The encoder on our servo motor rides on the shaft in its own bearings. Something must keep its body from turning, because every bit of rotation reads as a position error, yet let it settle up to 0.2 mm along the shaft, where its taper happens to seat. It should add no more than a newton or two to the encoder's bearings.

The fixed side offers two points at 0 and 180 degrees, 22 mm from the axis, with M2.5 screws. The encoder's body offers two M2 holes at 90 and 270 degrees, 14 mm from the axis, on a shoulder between 23 and 33 mm across, set back from the first two by the new part's thickness. One millimetre behind that plane the body widens to 38 mm. Air around it is at about 90 C. Quantity: 20,000 a year.

A thin flat ring, held at two points and holding at two others between them, bends easily out of its plane but hardly within it. The band is 3 mm wide and 0.3 mm thick, so it is (3 / 0.3)² = 100 times as stiff in bending within its plane as out of it. Against turning it is stiffer still, since that pulls two of its arcs lengthwise and pushes the other two.

Its four free arcs are each about 25 mm long. Together they give some 4 N/mm, so the 0.2 mm of settling costs 0.8 N and bends the steel to about 60 MPa. Hard 301 stainless stays elastic far beyond that and does not rust.

The ring runs from 17.2 to 20.2 mm radius. It passes 0.7 mm outside the encoder's shoulder and stays 1 mm in front of the wider body, so the band can move freely. Feet point outward to the M2.5 screws, and tabs inward to the M2 screws. Being flat, it is stamped in one go from strip, without bending.

CAD program (FreeCAD, mm):

```python
"""Tether. A flat gimbal: stiff against turning, soft along the shaft."""

from math import cos, hypot, radians, sin
import FreeCAD as App
import Part
from FreeCAD import Vector

CLEARANCE = {2: 2.2, 2.5: 2.7, 3: 3.4, 4: 4.5}
TETHER_T, TETHER_IN, TETHER_OUT, TETHER_FOOT, TETHER_TAB = 0.3, 17.2, 20.2, 22, 14
Z = Vector(0, 0, 1)


def polar(r, angle):
    return r * cos(radians(angle)), r * sin(radians(angle))


def circle_of(r, count, first):
    return [polar(r, first + k * 360 / count) for k in range(count)]


def slot(start, end, width, angle):
    """A radial slot, its end centres at radii start and end."""
    r = width / 2
    wire = Part.Wire([
        Part.LineSegment(Vector(start, -r, 0), Vector(end, -r, 0)).toShape(),
        Part.Arc(Vector(end, -r, 0), Vector(end + r, 0, 0), Vector(end, r, 0)).toShape(),
        Part.LineSegment(Vector(end, r, 0), Vector(start, r, 0)).toShape(),
        Part.Arc(Vector(start, r, 0), Vector(start - r, 0, 0), Vector(start, -r, 0)).toShape(),
    ])
    return Part.Face(wire).extrude(Vector(0, 0, TETHER_T)).rotated(Vector(), Z, angle)


TETHER_FEET = circle_of(TETHER_FOOT, 2, 0)
TETHER_TABS = circle_of(TETHER_TAB, 2, 90)

# The bore is turned so that its seam disappears under a tab
bore = Part.makeCylinder(TETHER_IN, TETHER_T).rotated(Vector(), Z, 90)
leaf = Part.makeCylinder(TETHER_OUT, TETHER_T).cut(bore)
feet = [slot(TETHER_FOOT - 2, TETHER_FOOT, 5, a) for a in (0, 180)]
tabs = [slot(TETHER_TAB, TETHER_TAB + 3.5, 4.6, a) for a in (90, 270)]
leaf = leaf.multiFuse(feet + tabs).removeSplitter()

# Upright edges where the feet and tabs meet the ring
corners = []
for e in leaf.Edges:
    c = e.CenterOfMass
    if abs(c.z - TETHER_T / 2) < 0.01 and abs(c.y) > 1:
        if min(abs(hypot(c.x, c.y) - r) for r in (TETHER_IN, TETHER_OUT)) < 0.01:
            corners.append(e)
part = leaf.makeFillet(0.3, corners)

holes = [Part.makeCylinder(CLEARANCE[2.5] / 2, TETHER_T + 2, Vector(x, y, -1)) for x, y in TETHER_FEET]
holes += [Part.makeCylinder(CLEARANCE[2] / 2, TETHER_T + 2, Vector(x, y, -1)) for x, y in TETHER_TABS]

result = part.cut(holes)
Part.show(result)
```
